When a sealed battery is abused, gas builds up inside it, and this part must hold tight until 0.6 to 1.2 MPa and then open once, for good, without throwing a loose piece. It closes a 12 mm round hole in an aluminium lid from the inside, in a seat 16.1 mm across and 0.3 mm deep round that hole, where it must be gastight against lithium electrolyte for the life of the cell. The gas leaves upwards through the hole, past a light film cover; one million are needed a year.

The opening pressure depends on one thin ring of metal, so that ring must be soft and well controlled. I stamp a disc 16 mm across from 0.3 mm aluminium 1050, flush in its seat, and press a ring score of 11 mm into its outer face.

The score leaves 0.05 mm. Annealed, the metal shears at about 50 MPa, so the disc opens at 4 × 0.05 × 50 / 11 = 0.91 MPa. An error of 0.01 mm gives 0.73 or 1.09 MPa, still inside the band, so a light second hit after annealing sizes the score. Burst samples must confirm the figures.

The score stops short for 30° of the circle. That arc is the hinge that keeps the flap. The ring lies 0.5 mm inside the edge of the hole, so the flap can swing out, and 2.5 mm inside the rim, away from the heat of the laser weld.

The model, in build123d:

```python
"""Burst disc."""

from build123d import *

DISC_D = 16
DISC_T = 0.3
SCORE_D, SCORE_W, SCORE_FLANK, SCORE_LEFT, HINGE_ANGLE = 11, 0.35, 60, 0.05, 30  # annealed before the last hit, tears near 0.9 MPa
UP = (Align.CENTER, Align.CENTER, Align.MIN)

with BuildPart() as disc:
    Cylinder(DISC_D / 2, DISC_T, align=UP)
    with BuildSketch(Plane.XZ), Locations((SCORE_D / 2, DISC_T)):
        Trapezoid(SCORE_W, DISC_T - SCORE_LEFT, SCORE_FLANK, rotation=180, align=(Align.CENTER, Align.MIN))
    revolve(revolution_arc=360 - HINGE_ANGLE, mode=Mode.SUBTRACT)  # the unscored arc keeps the flap

result = disc.part
```
